A slewing hub needs a lid that keeps dirt out of its upper bearing and lets an 11 mm supply cable out through a rubber grommet made for a 40 mm hole. The hub's top face is 210 mm across, with a 140 mm bearing bore and four M6 threads, 15 mm deep, on a 166 mm circle; the end of the fixed spindle stands 5 mm below that face and must not be touched as the hub turns round it. The lid carries no load except a careless hand or tool, stands indoors in dust, and is wanted 200 times a year.

All features but the screw holes share one axis, so the lid is turned, from a laser-cut S235 blank that already has its centre hole.

A spigot of 139.8 mm drops into the 140 mm bore and centres the lid, so the cable's hole stays on the slewing axis and the cable only twists. The spigot is 3 mm deep, which leaves 2 mm over the end of the spindle.

The flange is 185 mm across, which leaves about 6 mm of metal outside the four 6.6 mm screw holes and stays inside the hub's rim. It is 8 mm thick, stiff enough to lie flat between four screws. The 40 mm bore has a 0.5 mm chamfer at the top, where the grommet is pushed in, and the rim has a 1 mm chamfer.

CAD program (CadQuery, mm):

```python
"""Hub cap."""

import cadquery as cq

TOP_TAPER = (90, 140, 32, 24)
HUB_CAP_D, HUB_CAP_T, HUB_CAP_PCD = 185, 8, 166
GROMMET_D = 40
CLEAR = {4: 4.5, 5: 5.5, 6: 6.6, 8: 9, 10: 11, 12: 13.5, 16: 17.5, 20: 22}


def half_section(points):
    """(radius, z) corners on the XZ plane."""
    return cq.Workplane("XZ").polyline(points).close()


out, spigot, bore = HUB_CAP_D / 2, TOP_TAPER[1] / 2 - 0.1, GROMMET_D / 2
cap = half_section([(bore, -3), (spigot - 1, -3), (spigot, -2), (spigot, 0), (out, 0), (out, HUB_CAP_T - 1),
                    (out - 1, HUB_CAP_T), (bore + 0.5, HUB_CAP_T), (bore, HUB_CAP_T - 0.5)]
                   ).revolve(360, (0, 0, 0), (0, 1, 0))
cap = (
    cap.copyWorkplane(cq.Workplane("XY", origin=(0, 0, HUB_CAP_T)))
    .polarArray(HUB_CAP_PCD / 2, 45, 360, 4)
    .hole(CLEAR[6])
)

result = cap
```
